- Holds an insulating board clear of a transformer's high-voltage coil, so that oil lies between them.
- Datum: the coil's axis and lower end. The coil's outside radius is 275 mm; the board's near face is flat, 285 mm from the axis, and 320 mm wide. The part stands upright where the two come closest, on both sides of each coil.
- The coil is 626 mm high, a stack of discs 18 mm high with 4 mm oil gaps between most of them.
- End rings press the coil from above and below. Drying shrinks it by an estimated 3.4 mm at most, and all the pressing force must stay on the windings.
- The coil works at 35 kV and is tested with 200 kV impulses.
- Mineral oil, -25 to 90 °C.
- Six to a transformer, 900 a year.

What matters here is a steady 10 mm of oil between coil and board, with as little of the coil covered as possible. A single upright stick at the closest point does that.

It is laminated pressboard, which soaks up oil and insulates, sawn to length from ready bevelled strip. The section is 10 x 12 mm. The 10 mm fills the gap exactly. The 12 mm gives a flat to glue on and covers under 1% of the coil's 1,728 mm circumference, so the oil gaps between the discs stay open. The two edges toward the board are bevelled by 3 mm, which leaves a 6 mm flat against it.

The stick is 614 mm long and stops 6 mm short of each end ring. The coil can shrink by its 3.4 mm and the rings still press on the windings alone.

The model, in OpenSCAD:

```openscad
// Duct stick. The origin is on the coil's outside, 275 mm from its axis and 6 mm above its lower end; x points to the board.

$fn = 96;

// double discs in each half of an HV coil; the tap switch bridges the break between the halves
discs = 14;
disc_h = 18;
disc_duct = 4;
tap_break = 18;
disc_pitch = disc_h + disc_duct;
half_h = discs * disc_pitch - disc_duct;
coil_h = 2 * half_h + tap_break;
press_room = 6;
stick_l = coil_h - 2 * press_room;
duct = 10;
stick_w = 12;
stick_bevel = 3;

linear_extrude(height = stick_l)
    polygon([
        [0, -stick_w / 2],
        [duct - stick_bevel, -stick_w / 2],
        [duct, -stick_w / 2 + stick_bevel],
        [duct, stick_w / 2 - stick_bevel],
        [duct - stick_bevel, stick_w / 2],
        [0, stick_w / 2]
    ]);
```
